- One of two upright plates that carry a humanoid's trunk and arms. 20 a year, 10 for each side.
- Datum: the bow axis; sizes run back (+) and up.
- Bow pivot: a 15 mm spigot with a 34 mm flange and three M4 screws on a 26 mm circle, one of them straight up.
- Actuator bar between the plates at (−34, 155), with an M5 thread in its end. It pushes 1,300 N at most.
- Arm drive at (12, 292): six M4 threads on a 58 mm circle, the first straight back, with cables through the centre. An arm held out sideways bends the plate with 18 N m.
- Top plate: M4 threads at (−26, 326) and (46, 326).
- Front panel against the edge at −67, with M3 screws 155, 210 and 260 up.
- Rear panel against the edge at 73, with M3 screws 155, 215 and 275 up.
- It rides on the bowing trunk, so weight counts.

Both panels screw into this plate's edges, and that sets its thickness. In 6 mm an M3 thread keeps 1.5 mm of metal on each side.

The outline, the windows and the largest hole are cut by laser from 6061-T6. The other holes are drilled in a jig, which also reams the pivot's 15 mm hole. All of them but the edge threads go straight through, so one kind of plate serves both sides.

It is 140 mm deep where the panels attach and 128 mm at the arm drive's centre, and tapers to a round end at the pivot. Two windows save 0.16 kg. Beside the upper one 68 mm of metal remains, less 5.5 mm for the actuator bar's screw. The arm's 18 N m then gives 18,000 / 375 = 48 MPa, even if the panels carry nothing, and the alloy yields at about 270. Around the lower window the strips narrow to about 16 and 13 mm, and the same moment would give about 100 MPa. A 36 mm hole behind the arm drive lets the cables through.

The model, in build123d:

```python
"""Side plate."""

import math
from functools import cache
from build123d import *

LEFT = (1, 0, 0)
RIGHT = (-1, 0, 0)
UP = (0, 0, 1)
PITCH = {2.5: 0.45, 3: 0.5, 4: 0.7, 5: 0.8, 6: 1, 8: 1.25, 10: 1.5}
CLEAR = {2.5: 2.9, 3: 3.4, 4: 4.5, 5: 5.5, 6: 6.6, 10: 11}
WAIST_Y = 22
PITCH_Z = 1350
RAM_HEAD = (-12, 1505)
FRAME_T = 6
FRAME_FRONT = -45
FRAME_BACK = 95
TOP_Z, TOP_T, TOP_Y, TOP_SCREWS = 1672, 8, (-28, 76), (-4, 68)
FRONT_SCREWS, BACK_SCREWS, PIVOT_PCD = (1505, 1560, 1610), (1505, 1565, 1625), 26
SHOULDER = (198, 34, 1642)
LARGE = (74, 56, 48, 12, 4, 36, 58)
UNDER = (Align.CENTER, Align.CENTER, Align.MAX)


def seat(at, way=UP, x=None):
    """A place whose z points along way."""
    return Location(Plane(at, z_dir=way, x_dir=x))


def ring_of(d, count, z=0, start=0):
    return [(d / 2 * math.cos(a := math.radians(start + k * 360 / count)), d / 2 * math.sin(a), z) for k in range(count)]


def placed(place, points):
    return [(place * Pos(p)).position for p in points]


def outline(points, plane=Plane.XY):
    """A polygon; a third number rounds that corner."""
    with BuildSketch(plane) as sketch:
        Polygon(*(p[:2] for p in points), align=None)
        for x, y, radius in (p for p in points if len(p) > 2):
            fillet(sketch.vertices().sort_by_distance((x, y, 0))[0], radius)
    return sketch.sketch


def holes(d, depth, points, way=UP):
    """Holes into a face that looks along way."""
    with Locations(*(seat(p, way) for p in points)):
        Cylinder(d / 2, depth, align=UNDER, mode=Mode.SUBTRACT)


def tapped(m, depth, points, way=UP):
    """Blind threads, with the tap drill three pitches deeper."""
    holes(m, depth, points, way)
    holes(m - PITCH[m], depth + 3 * PITCH[m], points, way)


PIVOT_PILOT = 15


@cache
def make_side_plate():
    """x runs to the back and y up. The bow axis, the brief's datum, is at (22, 1350)."""
    y = WAIST_Y
    with BuildPart() as plate:
        extrude(outline([(y - 22, PITCH_Z - 22, 21), (y + 22, PITCH_Z - 22, 20), (52, 1432, 40), (FRAME_BACK, 1488, 10), (FRAME_BACK, 1638, 10), (TOP_Y[1] + 2, TOP_Z + TOP_T, 4),
                         (-12, TOP_Z + TOP_T, 4), (FRAME_FRONT, 1625, 10), (FRAME_FRONT, 1494, 10), (-14, 1440, 60)]), FRAME_T, dir=UP)
        for window in ([(6, 1492, 10), (78, 1492, 10), (78, 1588, 10), (6, 1588, 10)], [(10, 1388, 10), (34, 1388, 10), (44, 1474, 10), (-4, 1474, 10)]):
            extrude(outline(window), FRAME_T, dir=UP, mode=Mode.SUBTRACT)
        holes(PIVOT_PILOT, FRAME_T, [(y, PITCH_Z, FRAME_T)])
        holes(4, FRAME_T, placed(Pos(y, PITCH_Z, FRAME_T), ring_of(PIVOT_PCD, 3, 0, 90)))
        holes(CLEAR[5], FRAME_T, [(*RAM_HEAD, FRAME_T)])
        holes(36, FRAME_T, [(*SHOULDER[1:], FRAME_T)])
        holes(CLEAR[4], FRAME_T, placed(Pos(*SHOULDER[1:], FRAME_T), ring_of(LARGE[6], 6)) + [(v, TOP_Z + TOP_T / 2, FRAME_T) for v in TOP_SCREWS])
        tapped(3, 8, [(FRAME_FRONT, z, FRAME_T / 2) for z in FRONT_SCREWS], RIGHT)
        tapped(3, 8, [(FRAME_BACK, z, FRAME_T / 2) for z in BACK_SCREWS], LEFT)
    return plate.part


result = make_side_plate()
```
